- Carries a spray deck that hangs out beside a robot. Two stand 70 mm apart.
- Datum: the steel lid's top (z = 0) and the robot's centre plane (x = 0, outward negative).
- Lid: blind M4 nuts at x = −95, 0 and 95.
- Deck: its flat underside rests at z = 97 and is clamped by an M5 stud at x = −201 that reaches 9 mm down.
- A battery bay fills the space above z = 59 as far out as x = −111.
- A shell's top edge at z = 74 lets it through only between x = −142 and 110, beyond x = −110 by a slot.
- Tyre below: top at z = 55, from x = −169 to −220.
- Disc arms swing at x = −255.
- Two M3 clips hold a lead against its side at x = −182 and −232, z = 91.
- Worst load: 206 N down at x = −430.
- Outdoors; 4,000 a year.

The way out is a step: low under the battery bay, up through the shell's slot, then over the tyre. A flat plate on edge can be cut to that shape in one piece, with no joint at the corners. I take 10 mm 5052-H32 aluminium, laser-cut, with 3 mm corner radii.

The foot is 245 mm long and 23 mm high, so the M4 screws pass through it from above. The upright is 25 mm wide and clears the bay by 4 mm. The arm is 21 mm high, ends at x = −240 and passes 21 mm above the tyre.

The weakest section is at the M5 hole, which leaves half the thickness. There, 206 N × 229 mm / 368 mm³ = 128 MPa, about two thirds of yield.

Ten millimetres also leaves metal on both sides of the 12 mm deep M5 thread. The M3 holes for the lead's clips go straight through.

The model, in build123d:

```python
"""Rib. Stands across the lid and reaches out from under the battery bay; the deck is clamped on it.

Drawn lying flat: x as in the brief, y upward with the lid's top at y = 161, z through the thickness.
"""

from build123d import *

M4_HOLE = 4.5
RIM_Z = 156
GASKET_T = 2
LID_Z = RIM_Z + GASKET_T
LID_T = 3
LID_TOP = LID_Z + LID_T
SEAM_Z = 235
DECK_Z = 265
DECK_WALL = 3
PLATE_T = 4
UNDER_Z = DECK_Z - DECK_WALL - PLATE_T
MOUNT_X = -201
RIB_T, RIB_TOP, RIB_UNDER, RIB_TIP, RIB_HEEL, RIB_KNEE, RIB_TOE = 10, LID_TOP + 23, SEAM_Z + 2, -240, -140, -115, 105  # two ribs on the lid carry the deck
RIB_PLAN = [(RIB_TIP, UNDER_Z), (RIB_KNEE, UNDER_Z), (RIB_KNEE, RIB_TOP), (RIB_TOE, RIB_TOP), (RIB_TOE, LID_TOP), (RIB_HEEL, LID_TOP), (RIB_HEEL, RIB_UNDER), (RIB_TIP, RIB_UNDER)]
RIB_BOLTS, RIB_TAP, RIB_R = (-95, 0, 95), 12, 3
CLAMP_XS = (-182, -232)
CLAMP_SCREW_Z = 252


def figure(points, inset=0, radius=0):
    """A closed outline, drawn in by inset and rounded at its corners."""
    turning = sum(a[0] * b[1] - a[1] * b[0] for a, b in zip(points, [*points[1:], points[0]]))
    with BuildSketch() as sketch:
        Polygon(*(points if turning > 0 else points[::-1]), align=None)
        if inset:
            offset(amount=-inset, kind=Kind.INTERSECTION)
        if radius:
            fillet(sketch.vertices(), radius)
    return sketch.sketch


def along(axis, at=(0, 0, 0), x_dir=None):
    """The place whose z axis points along axis."""
    return Location(Plane(origin=at, z_dir=axis, x_dir=x_dir or ((1, 0, 0) if abs(axis[0]) < 0.9 else (0, 0, 1))))


with BuildPart() as rib:
    extrude(figure(RIB_PLAN, 0, RIB_R), amount=RIB_T)
    with Locations(*[along((0, 1, 0), (x, RIB_TOP, RIB_T / 2)) for x in RIB_BOLTS]):
        Hole(M4_HOLE / 2)
    with Locations(along((0, 1, 0), (MOUNT_X, UNDER_Z, RIB_T / 2))):  # M5 for the knob
        Hole(5 / 2, RIB_TAP)
        Hole(4.2 / 2)
    with Locations(*[(x, CLAMP_SCREW_Z, RIB_T) for x in CLAMP_XS]):  # M3 for the lead's clamps
        Hole(3 / 2)

result = rib.part
```
